Design the pinion that sits on the robot's two largest motors. One part must serve both axes.

Measure from the motor's flange. The shaft is 32 mm in diameter and ends at 72 mm. It has a shoulder at 6 mm, a 10 mm key from 14 to 66 mm, and an M10 thread in its end. The mating gears have module 3, 20° teeth and lie between 63 and 89 mm. One has 114 teeth at a centre distance of 207 mm, the other 68 teeth at 138 mm.

The pinion goes in with the motor, through a cored room 88 mm across, and runs in oil. The motor gives 28 N m without end and 60 N m at peak, and turns at up to 4,680 rpm. The robot reverses all day over two shifts. We need 1,600 a year.

Both centre distances give the same answer: 2 × 207 / 3 − 114 = 24 teeth, and 2 × 138 / 3 − 68 = 24. The tip diameter is 78 mm, which passes the 88 mm room.

A 52 mm hub, 53 mm long, carries the teeth out to the mating gears. They are 30 mm wide and cover the whole 26 mm face. At peak they carry 60 / 0.036 = 1,670 N, or roughly 60 MPa at the root.

The bore is 68 mm deep, and the shaft fills 66 of it. A washer in the 44 mm counterbore therefore clamps the pinion against the shaft's shoulder and not against the shaft's end. The 15 mm counterbore also hides the screw head. The key sees about 30 MPa.

The pitch line runs at 17.6 m/s, so the flanks are ground after hobbing. 42CrMo4 is then nitrided for wear. Each tooth is thinned by 0.12 mm for backlash.

The model, in CadQuery:

```python
"""Main pinion. z = 0 is the hub's end, which bears on the shaft's shoulder 6 mm from the motor's flange; z points away from the motor."""

import math
import cadquery as cq

LEAD = 0.5  # lead-in chamfer of seats, spigots and shaft ends
SHAFT = 32
KEY = 10
KEYWAY = 3.3  # DIN 6885: depth in the hub
MODULE, TEETH = 3, 24
BACKLASH = 0.12  # at module 3, 0.09 of centre error and run-out leave a mesh 0.17
OUTSIDE = [(52, 53), (78, 30)]  # steps (diameter, length)
INSIDE = [(SHAFT, 68), (44, 15)]


def polar(r, angle):
    return r * math.cos(math.radians(angle)), r * math.sin(math.radians(angle))


def half_tooth(module, teeth, r):
    """Half the angle, in degrees, that a 20 degree involute tooth takes at radius r."""
    pitch, angle = module * teeth / 2, math.radians(20)
    there = math.acos(min(pitch * math.cos(angle) / r, 1))
    return math.degrees((math.pi * module / 2 - BACKLASH) / (2 * pitch) + math.tan(angle) - angle - math.tan(there) + there)


(hub_d, hub_long), (gear_d, gear_long) = OUTSIDE
(bore_d, bore_long), (relief_d, _) = INSIDE
hub, rim, bore, relief = hub_d / 2, gear_d / 2, bore_d / 2, relief_d / 2
length = hub_long + gear_long

# The blank, with a lead-in on every edge that stands out
blank = (
    cq.Workplane("XZ")
    .polyline([
        (hub - LEAD, 0),
        (hub, LEAD),
        (hub, hub_long),
        (rim - LEAD, hub_long),
        (rim, hub_long + LEAD),
        (rim, length - LEAD),
        (rim - LEAD, length),
        (relief + LEAD, length),
        (relief, length - LEAD),
        (relief, bore_long),
        (bore + LEAD, bore_long),
        (bore, bore_long - LEAD),
        (bore, LEAD),
        (bore + LEAD, 0),
    ])
    .close()
    .revolve(360, (0, 0, 0), (0, 1, 0))
    .rotate((0, 0, 0), (0, 0, 1), 180)
)

# The gaps between the teeth
pitch = MODULE * TEETH / 2
root, tip = pitch - 1.25 * MODULE, pitch + MODULE + 0.6
start = max(root, pitch * math.cos(math.radians(20)))
left, right = [
    [polar(r, sign * (180 / TEETH - half_tooth(MODULE, TEETH, r))) for r in (root, start, (2 * start + tip) / 3, tip)]
    for sign in (1, -1)
]
gap = (
    cq.Workplane("XY", origin=(0, 0, hub_long))
    .moveTo(*left[0])
    .lineTo(*left[1])
    .threePointArc(left[2], left[3])
    .lineTo(*right[3])
    .threePointArc(right[2], right[1])
    .lineTo(*right[0])
    .close()
    .extrude(gear_long)
    .val()
)
gaps = (
    cq.Workplane("XY")
    .polarArray(0, 180 / TEETH, 360, TEETH)
    .eachpoint(lambda at: gap.moved(at))
)

keyway = cq.Workplane("XY").box(bore + KEYWAY, KEY, length, centered=(False, True, False))

result = blank.cut(gaps).cut(keyway)
```
